A robot's elbow is stopped by a steel pin that runs between two cast lugs, and this piece softens the first contact. It sits on the pin's 25 mm diameter, in the 17 mm between a flat boss and the pin's 31 mm head, and the lugs overlap 14 mm of that length and the whole thickness of the head; at the end of normal travel their faces stand 24 mm from the pin's axis and must not be touched. A runaway brings 200 J and an estimated 42 kN, which the pin absorbs by bending, in air with oil mist and grinding dust, and 400 pieces are needed a year.

The piece must cushion light contact, survive oil and be cheap to renew with the pin. A ring of moulded NBR does that.

It can't stop a runaway: 42 kN over 25 x 14 mm is 120 MPa, far more than rubber carries. The pin's head does that work: its rim stands 15.5 mm from the axis, and a lug meets it once the ring is squeezed by about 4 mm. So the ring needs only enough wall to take the knock out of a slow touch.

An outside diameter of 40 mm gives a 7.5 mm wall and leaves 4 mm to the lugs at the end of normal travel. The 25 mm bore fits the pin without play, and the 17 mm length fills the space under the head, so nothing else has to hold it. The outside tapers by 1° to leave the mould.

The part in CadQuery (millimetres):

```python
"""Stop ring."""

import cadquery as cq

PIN_D = 25
PIN_RING = (40, 17)

result = (
    cq.Workplane("XY")
    .circle(PIN_RING[0] / 2)
    .extrude(PIN_RING[1], taper=1)
    .cut(cq.Workplane("XY").circle(PIN_D / 2).extrude(PIN_RING[1]))
)
```
